- Keeps a clamping nut and a rocking wire loop on the corner of a server cooler's steel frame. Datum: nut axis at the frame's top; x outward, y toward the frame's end.
- Nut: 9.4 mm flange, 2.5 mm thick, under an 8.3 mm sleeve. It turns freely, rises 5 mm and never comes out.
- Loop: 1.5 mm wire. Its axle lies along y at x −8, z 0.85, and its legs rise at y ±6.75, pinching inward with about 3 N. The leg at −y is joined to the axle; the other ends free and trails as the loop twists.
- The loop must rest at 20° and at 42° outward lean, and move with under 10 N.
- Frame: 2 mm thick, 2.3 mm holes at (1.5, −6) and (−10.1, −2.2); its side wall stands at x 8.5, with a 3 mm inside bend at its foot, so the flat ends at x 5.5. A notch at x −9.6 to −3.2, from y 2.6 to the frame's end at y 6, lets the axle's other end turn down through it.
- The frame may reach 70 °C; flame class V0.
- Moulds without slides; 100,000 a year of this hand.

One moulding in PA6-GF30 V0 does all three jobs: cage, bearing and detent. The nut's room and the axle's groove both open downward, so no slide is needed, and the frame closes them.

The room is 7.5 mm high, which leaves the 2.5 mm flange its 5 mm of rise. The cap's 8.7 mm bore passes the sleeve but overlaps the flange by 0.35 mm all round. A collar above guides the sleeve.

Two lugs on the cap stop the joined leg at 20° and 42°. The inner one is ramped behind, so the leg can ride over it at fitting. On the other side, a prong carries a pointed ridge, 0.6 mm high with 20° flanks. Its crest lies near midway, at 30°, so that the loop, whose free leg trails, clicks over before it meets either stop.

Two 2.2 mm studs locate the part in the frame, and 4 mm heads, formed hot underneath, hold it.

The part in CadQuery (millimetres):

```python
"""Retainer. A cage over the nut's flange and the wire's axle, on two studs. The wire's fixed leg meets two lugs, its free leg a ridge."""

from math import cos, radians, tan
import cadquery as cq

FRAME_T = 2
NUT_D = 8.3
DRAFT = 0.6
BLEND = 0.4
FLANGE_D = 9.4
CAGE_W, CAGE_IN, CAGE_OUT, CAGE_H, CAP_T, CAGE_R = 12, -11.4, 5.5, 7.5, 1.5, 1.2
COLLAR_D, COLLAR_H, NUT_PLAY = 10.8, 1.2, 0.2
MOUTH_W, BEARING_W, POCKET_W = 6, 1.4, 3.5
STUDS = [(1.5, -6), (-10.1, -2.2)]
STUD_D = 2.2
BOSS_D = 3.4
STAKE_D, STAKE_H = 4, 1  # the studs' heads, formed hot under the frame
LUG_W, LUG_H, LUG_R, LUG_RAMP = 2.2, 1.3, 0.2, 1.6  # the wire's two stops
PRONG_W, PRONG_T, PRONG_TOP, RIDGE_H, RIDGE_FLANK, RIDGE_L = 8, 1.4, 11.5, 0.6, 20, 1.8  # the wire's detent
RIDGE_LEAN = 30  # the wire's lean at the detent's crest
WIRE_D, WIRE_R, WIRE_PLAY, FREE_LEAN, LOCKED_LEAN = 1.5, 3, 0.15, 20, 42
PIVOT_X = -8
PIVOT_Z = 0.85
LEG = (CAGE_W + WIRE_D) / 2
NOTCH_Y = 2.6


def drafted(x, y, width, length, radius, inset):
    """A rounded block of the cage's height from its low corner (x, y), sized at the top and inset all round at the bottom."""
    lower = cq.Sketch().rect(width - 2 * inset, length - 2 * inset).vertices().fillet(radius - inset)
    upper = cq.Sketch().rect(width, length).vertices().fillet(radius)
    block = cq.Workplane().placeSketch(lower, upper.moved(cq.Location(cq.Vector(0, 0, CAGE_H)))).loft()
    return block.translate((x + width / 2, y + length / 2, 0))


def leg_x(lean, z, side):
    """Where a flank of the wire's leg crosses the height z."""
    return PIVOT_X + (z - PIVOT_Z) * tan(radians(lean)) + side * WIRE_D / 2 / cos(radians(lean))


def ridge_x():
    """The free leg trails as the loop twists; the crest lies where it clicks over before the fixed leg meets either stop."""
    return leg_x(RIDGE_LEAN, PRONG_TOP, 0)


hand = 1
staked = True  # as fitted; False gives the part as moulded, with plain studs long enough to form the heads

top, edge = CAGE_H + CAP_T, CAGE_W / 2
slope = CAGE_H * tan(radians(DRAFT))  # the draft over the cage's height
free, locked = leg_x(FREE_LEAN, CAGE_H, -1), leg_x(LOCKED_LEAN, top, 1)
crest, flank = ridge_x(), RIDGE_H / tan(radians(RIDGE_FLANK))
bearings = WIRE_R - LEG, NOTCH_Y  # the bearings' outer ends: at the axle's bend, and at the edge of the frame's notch

# body
retainer = drafted(CAGE_IN, -edge, CAGE_OUT - CAGE_IN, CAGE_W, CAGE_R, slope)

# boss of the outer stud
retainer = retainer.union(
    cq.Workplane(obj=cq.Solid.makeCone(BOSS_D / 2 - slope, BOSS_D / 2, CAGE_H, cq.Vector(*STUDS[0], 0)))
)

# room for the flange
room_r = FLANGE_D / 2 + NUT_PLAY
mouth = (
    cq.Workplane("YZ")
    .polyline([
        (-MOUTH_W / 2 - slope, 0),
        (MOUTH_W / 2 + slope, 0),
        (MOUTH_W / 2, CAGE_H),
        (-MOUTH_W / 2, CAGE_H),
    ])
    .close()
    .extrude(CAGE_W)
)
room = cq.Workplane(obj=cq.Solid.makeCone(room_r + slope, room_r, CAGE_H)).union(mouth)
retainer = retainer.cut(room)

# pockets beside and between the axle's two bearings
for start, end, width in [
    (-CAGE_W, bearings[0], POCKET_W),
    (bearings[1], CAGE_W, POCKET_W),
    (bearings[0] + BEARING_W, bearings[1] - BEARING_W, edge),
]:
    retainer = retainer.cut(
        drafted(PIVOT_X - WIRE_D / 2 - WIRE_PLAY, start, width, end - start, BLEND, -slope)
    )

# the axle's groove, which the frame closes
retainer = retainer.cut(
    cq.Workplane(origin=(PIVOT_X, 0, 0)).box(WIRE_D + 2 * WIRE_PLAY, CAGE_W, 2 * PIVOT_Z + WIRE_D + WIRE_PLAY)
)

# cap, with the stops; the inner one is ramped behind, where the leg passes as the wire is fitted
cap = (
    cq.Workplane(origin=(CAGE_IN, -edge, CAGE_H))
    .box(CAGE_OUT - CAGE_IN, CAGE_W, CAP_T, centered=False)
    .edges("|Z")
    .fillet(CAGE_R)
)
outer_stop = (
    cq.Workplane(origin=(locked, -edge - BOSS_D / 2, CAGE_H))
    .box(LUG_W, edge + BOSS_D / 2, CAP_T, centered=False)
    .edges("|Z")
    .fillet(LUG_R)
)
inner_stop = (
    cq.Workplane(origin=(0, 0, CAGE_H))
    .polyline([
        (free - LUG_W - LUG_RAMP, -edge),
        (free - LUG_W, -edge - LUG_H),
        (free, -edge - LUG_H),
        (free, -edge),
    ])
    .close()
    .extrude(CAP_T)
    .edges("|Z")
    .edges("<Y")
    .fillet(LUG_R)
)
retainer = retainer.union(cap.union(outer_stop).union(inner_stop))

# collar
collar = (
    cq.Workplane(origin=(0, 0, top))
    .circle(COLLAR_D / 2)
    .extrude(COLLAR_H)
    .faces(">Z")
    .edges()
    .fillet(BLEND)
)
bore = cq.Workplane(origin=(0, 0, CAGE_H)).circle(NUT_D / 2 + NUT_PLAY).extrude(CAP_T + COLLAR_H)
retainer = retainer.union(collar).cut(bore)

# prong
prong = (
    cq.Workplane(origin=(crest, edge - PRONG_T / 2, top))
    .rect(PRONG_W, PRONG_T)
    .extrude(PRONG_TOP - top)
    .edges("|Z")
    .fillet(BLEND)
)
retainer = retainer.union(prong)

# ridge, pointed, and dying away downward
rim = [
    cq.Vector(crest + x, edge + y, PRONG_TOP)
    for x, y in [(flank, 0), (0, RIDGE_H), (-flank, 0), (0, -RIDGE_H)]
]
foot = cq.Vector(crest, edge, PRONG_TOP - RIDGE_L)
outlines = [rim] + [[rim[i - 1], rim[i], foot] for i in range(4)]
faces = [cq.Face.makeFromWires(cq.Wire.makePolygon(points, close=True)) for points in outlines]
ridge = cq.Solid.makeSolid(cq.Shell.makeShell(faces))
retainer = retainer.union(cq.Workplane(obj=ridge))

# studs
d = STAKE_D if staked else STUD_D
studs = cq.Workplane(origin=(0, 0, -FRAME_T)).pushPoints(STUDS).circle(STUD_D / 2).extrude(FRAME_T)
stakes = (
    cq.Workplane(origin=(0, 0, -FRAME_T))
    .pushPoints(STUDS)
    .circle(d / 2)
    .extrude(-STAKE_H * (STAKE_D / d) ** 2)
)
retainer = retainer.union(studs).union(stakes)

result = retainer if hand > 0 else retainer.mirror("XZ")
```
